A busway elbow holds a stack of flat bars between two side channels. This part closes the underside of the level leg and ties the channels together. Datum: duct centre line at the open end; x across, y along, z up.
- Channel flanges: undersides at z = -35.8, 2.5 mm thick, tips at x = ±71. Each may stand 0.4 mm in or out. They have no holes for this joint, but their backs can be reached.
- A sponge strip 4 mm thick lies on the bars at z = -33.1 and needs squeezing to 2.7 mm.
- The upright leg's cover, of the same section, meets it at 45° through y = 170, z = 0. The two are TIG-welded along this mitre and dressed flush.
- An end block 140 x 40 x 25 mm sits outside, flush with the end; M8 screws at x = ±59.5, y = 20.
- M12 hanger rods at x = ±59.5, y = 75.
- Fault load: 24.5 N per mm of length, pulling across.
- Indoors; 1,500 a year; earth path to the channels.

The section is constant up to the mitre, so it is extruded in 6063-T6, sawn, drilled, welded to the upright leg's cover and only then powder coated, with the laps on the channels masked for earthing.

A flat 2.5 mm deck lies on the flanges and sets the sponge's gap. Lips 6.5 mm deep embrace the flange tips with 1 mm of play a side, more than the 0.4 mm that the channels move. The 3 mm side walls run on outward to z = -65, past the end block, and end in small beads.

Self-piercing rivets suit flanges that have no holes. The deck has eight 5.5 mm holes with 8 mm countersinks, at x = ±36 and y = 28, 75, 120 and 165. Between rows a rivet takes 24.5 x 47 = 1.2 kN. Along the line of countersinks the deck sees about 12 MPa. Clearance holes are 9 mm for the screws and 15 mm for the hanger rods.

The part in OpenSCAD (millimetres):

```openscad
// Bottom cover.

$fn = 96;

BAR_W = 65;
FILM = 0.6;  // four layers of 125 um polyester with their adhesive
STACK_EDGE = BAR_W / 2 + FILM;
WIDTH = 150;
HEIGHT = 130;
LEVEL = 170;
WALL = 3;
WEB = 2.5;
SEAL_GAP = 2.7;  // between stack and cover
CHANNEL_H = 2 * (STACK_EDGE + SEAL_GAP);
LIP = 6.5;
BEAD_W = 4.5;
BEAD_H = 2;
PROFILE_R = 0.5;
SCREW_X = 59.5;
HANGER_D = 15;
HANGER_Y = 75;
RIVET_HOLE = 5.5;
RIVET_HEAD = 8;
RIVET_CONE = 120;
RIVET_X = 36;
RIVET_ROWS = [28, HANGER_Y, 120, 165];
SEAT = CHANNEL_H / 2;  // where a cover lies on the channels
DECK = SEAT + WEB;     // the cover's outer face
BLOCK_L = 40;
CLEARANCE = 9;

eps = 0.01;

// The profile outside the elbow, with all its corners rounded
module cover_section() {
    out = WIDTH / 2;
    inner = out - WALL;
    bead = out - BEAD_W;
    top = HEIGHT / 2;
    offset(r = PROFILE_R) offset(delta = -PROFILE_R)
        offset(r = -PROFILE_R) offset(delta = PROFILE_R)
            for (m = [0, 1])
                mirror([m, 0])
                    polygon([
                        [-1, -SEAT], [inner, -SEAT],
                        [inner, LIP - SEAT], [out, LIP - SEAT],
                        [out, -top], [bead, -top],
                        [bead, BEAD_H - top], [inner, BEAD_H - top],
                        [inner, -DECK], [-1, -DECK]
                    ]);
}

// A profile with its square end at y = 0 and its mitre at the elbow
module mitred(leg) {
    intersection() {
        translate([0, leg + HEIGHT, 0])
            rotate([90, 0, 0])
                linear_extrude(leg + HEIGHT)
                    children();
        rotate([90, 0, 90])
            linear_extrude(WIDTH + 2, center = true)
                polygon([
                    [-1, -HEIGHT], [leg + HEIGHT, -HEIGHT],
                    [leg - HEIGHT, HEIGHT], [-1, HEIGHT]
                ]);
    }
}

// A countersunk hole, its head at z = 0 and its shank upwards
module rivet_hole() {
    slope = tan(RIVET_CONE / 2);
    translate([0, 0, -eps]) {
        cylinder(h = WEB + 2 * eps, d = RIVET_HOLE);
        cylinder(h = RIVET_HEAD / 2 / slope + eps,
                 r1 = RIVET_HEAD / 2 + eps * slope, r2 = 0);
    }
}

difference() {
    mitred(LEVEL) cover_section();

    // Screw and hanger holes [y, diameter], in line with those in the channel flanges
    for (hole = [[BLOCK_L / 2, CLEARANCE], [HANGER_Y, HANGER_D]], x = [-SCREW_X, SCREW_X])
        translate([x, hole[0], -DECK - eps])
            cylinder(h = WEB + 2 * eps, d = hole[1]);

    for (x = [-RIVET_X, RIVET_X], y = RIVET_ROWS)
        translate([x, y, -DECK])
            rivet_hole();
}
```
